Two live busbars lie side by side in a distribution box, with fifteen stabs between them. This part covers the metal that the branch breakers don't need. Heights count from the busbars' front face.

- Leave each stab open to the jaws from the front. Stabs are 6.35 mm wide, reach up to 11.5 mm either side of the centre line and stand at a pitch of 19.05 mm.
- Rest on two lengthwise cell walls, 2.5 mm thick, at 15.75 mm either side, level with the busbars.
- Fit between rails 114.4 mm apart, and stay below their tops at 8 mm.
- Clear ten screw heads, 5.5 mm across and 2.4 mm high, 30 mm off centre: on the left at rows 1, 4, 7, 10 and 13, on the right at rows 3, 6, 9, 12 and 15.
- Clear four pin heads on the busbars, 8 mm across and 1.5 mm high, 48.5 mm off centre on both sides at rows 2 and 14.
- Two snap pins hold it, 48.5 mm off centre, at row 5 on the left and row 11 on the right. Their necks measure 4.9 mm; their 8 mm heads seat at 2 mm.
- Lengthen the surface path between phases. Resist heat and flame.
- 20,000 a year.

The shield is a shallow tray, 113 × 287 mm, injection moulded in flame-retardant PBT with 30% glass, which stays stiff next to warm copper.

Its plate is 2 mm thick, with its face 4 mm above the busbars. Fifteen windows of 27 × 15 mm leave 2 mm beyond the longest stab and 4.3 mm on each side for the jaw. Thin ribs underneath stand on the cell walls, so that a breaker being pressed on doesn't bend the plate.

Ribs 2 mm high on the face run between the rows and along both sides of the windows. Each adds about 4 mm to the surface path across it, and they still end 2 mm below the rails.

The pins sit in two recesses whose floors are at 2 mm, so their heads stay below the face. Over the ten screw heads the underside is hollowed by 0.6 mm, which clears them by 0.2 mm.

The part in build123d (millimetres):

```python
"""Bus shield. Its ribs stand on the walls of the stabs' cells; those on its face lengthen the way from phase to phase."""

from math import radians, tan
from build123d import *

DRAFT = 0.6
SIDES = (-1, 1)
HEADS = {2.9: (5.5, 2.4), 3: (5.6, 2.4), 4: (8, 3.1), 5: (9.5, 3.7)}  # pan heads: across, high
TAPPING_D = 2.9
PITCH, ROW_COUNT = 19.05, 15  # 3/4 inch plug-on branch breakers
ROWS = [(ROW_COUNT // 2 - i) * PITCH for i in range(ROW_COUNT)]
ROWS_A, ROWS_B, ROWS_C = ROWS[0::3], ROWS[1::3], ROWS[2::3]
DIVIDERS = [y - PITCH / 2 for y in ROWS[:-1]]
THIN_RIB = 1.2
ROOT_R = 0.6
CORNER_R = 1
BUS_TOP = 18
CELL_HALF = 14.5
LADDER_HALF = 17
LADDER_END = 143.5
BUS_RIB_XS = (24, 36)
BUS_SCREWS = [(s * sum(BUS_RIB_XS) / 2, y) for s, rows in zip(SIDES, (ROWS_A, ROWS_C)) for y in rows]
PIN_X = 48.5
PIN_HOLE_D = 5.2
SHIELD_PINS = [(-PIN_X, ROWS_B[1]), (PIN_X, ROWS_B[3])]
SHIELD_HALF, SHIELD_TOP, SHIELD_T, SHIELD_END_T = 56.5, 22, 2, 1.5
SHIELD_RIB_X, SHIELD_RIB_H = 36.5, 2
WINDOW_W, WINDOW_L, PIN_POCKET = 27, 15, (11.5, 15)
UP = (Align.CENTER, Align.CENTER, Align.MIN)
CUT = Mode.SUBTRACT


def outline(points):
    """A face inside corner points, rounded where a point has a radius."""
    corners = [p[:2] for p in points]
    if sum(a[0] * b[1] - a[1] * b[0] for a, b in zip(corners, corners[1:] + corners[:1])) < 0:
        corners.reverse()
    with BuildSketch() as sketch:
        Polygon(*corners, align=None)
        for u, v, radius in (p for p in points if len(p) == 3):
            fillet(sketch.vertices().sort_by_distance((u, v, 0))[0], radius)
    return sketch.sketch


def rounded(width, length):
    return outline([(s * width / 2, e * length / 2, CORNER_R) for s in SIDES for e in SIDES[::s]])


def around(middle, width):
    return (middle - width / 2, middle + width / 2)


def prism(sketch, plane, ends, mode=Mode.ADD, taper=0):
    """Extrudes a sketch from one offset of a plane to another."""
    way = 1 if ends[1] > ends[0] else -1
    face = (plane.offset(ends[0]) * sketch).face()
    extrude(face if way > 0 else -face, abs(ends[1] - ends[0]), dir=plane.z_dir * way, taper=taper, mode=mode)


def pad(xs, ys, zs, plane=Plane.XY, mode=Mode.ADD, draft=DRAFT):
    """A drafted block, at full size on its root, the first of zs."""
    width, length, height = (abs(b - a) for a, b in (xs, ys, zs))
    lean = height * tan(radians(draft))
    with Locations(plane.location * Pos(sum(xs) / 2, sum(ys) / 2, sum(zs) / 2) * Rot(90 if zs[1] > zs[0] else -90, 0, 0)):
        Wedge(width, height, length, lean, lean, width - lean, length - lean, mode=mode)


def pocket(xs, ys, zs, plane=Plane.XY):
    """A drafted pocket, at the given size on its floor, the first of zs."""
    pad(xs, ys, zs, plane, CUT, -DRAFT)


def bosses(places, d, zs, mode=Mode.ADD, draft=DRAFT):
    """Drafted round bosses, d across on their roots, the first of zs."""
    height = abs(zs[1] - zs[0])
    radii = (d / 2, d / 2 - height * tan(radians(draft)))
    with Locations(*[(x, y, min(zs)) for x, y in places]):
        if draft:
            Cone(*(radii if zs[1] > zs[0] else radii[::-1]), height, align=UP, mode=mode)
        else:
            Cylinder(d / 2, height, align=UP, mode=mode)


def cored(places, d, zs):
    """Drafted round holes, d across on their floors, the first of zs."""
    bosses(places, d, zs, CUT, -DRAFT)


def holes(places, d, zs):
    bosses(places, d, zs, CUT, 0)


def round_roots(z, way=1, radius=ROOT_R):
    """Blends the ribs, walls and bosses that stand on a floor at z into it; with way -1, those that hang from it."""
    floors = faces().filter_by(lambda face: abs(face.center().Z - z) < 0.01 and way * face.normal_at().Z > 0.99)
    walls = set(faces().filter_by(lambda face: way * (face.center().Z - z) > 0.1).edges())
    fillet([edge for edge in floors.edges() if edge in walls], radius)


def is_upright(edge):
    return abs(edge.tangent_at().Z) > 0.99


def round_corners(radius=CORNER_R):
    """Blends the upright inside corners in which ribs and walls meet."""
    upright = edges().filter_by(GeomType.LINE).filter_by(is_upright)
    curved = set(faces().filter_by(GeomType.PLANE, reverse=True).edges())
    fillet([edge for edge in upright if edge not in curved and edge.is_interior], radius)


top = SHIELD_TOP - BUS_TOP
under, cell_wall = top - SHIELD_T, (CELL_HALF + LADDER_HALF) / 2
with BuildPart() as window:
    prism(rounded(WINDOW_W, WINDOW_L), Plane.XY, (top, under), taper=DRAFT)
with BuildPart() as recess:
    prism(rounded(*PIN_POCKET), Plane.XY, (top, SHIELD_T), taper=DRAFT)
    fillet(recess.edges().group_by(Axis.Z)[0], ROOT_R)
with BuildPart() as shield:
    pad(around(0, 2 * SHIELD_HALF), around(0, 2 * LADDER_END), (0, top))
    pocket(around(0, 2 * (SHIELD_HALF - SHIELD_T)), around(0, 2 * (LADDER_END - SHIELD_END_T)), (under, 0))
    with Locations(*SHIELD_PINS):
        pad(around(0, PIN_POCKET[0] + 2 * SHIELD_T), around(0, PIN_POCKET[1] + 2 * SHIELD_T), (under, 0))
    with Locations((-cell_wall, 0), (cell_wall, 0)):
        pad(around(0, THIN_RIB), around(0, 2 * LADDER_END - 2), (under, 0))
    with Locations(*[(s * x, 0) for s in SIDES for x in (cell_wall, SHIELD_RIB_X)]):
        pad(around(0, THIN_RIB), around(0, 2 * LADDER_END - 2), (top, top + SHIELD_RIB_H))
    with Locations(*[(0, y) for y in DIVIDERS]):
        pad(around(0, 2 * cell_wall), around(0, THIN_RIB), (under, 0))
        pad(around(0, 2 * SHIELD_HALF - 2), around(0, THIN_RIB), (top, top + SHIELD_RIB_H))
    round_corners()
    round_roots(top)
    round_roots(under, -1)
    with Locations(*[(0, y) for y in ROWS]):
        add(window.part, mode=CUT)
    with Locations(*SHIELD_PINS):
        add(recess.part, mode=CUT)
    holes(SHIELD_PINS, PIN_HOLE_D, (0, SHIELD_T))
    cored(BUS_SCREWS, HEADS[TAPPING_D][0] + 1, (HEADS[TAPPING_D][1] + 0.2, under))  # room for the bus screws' heads

result = shield.part
```
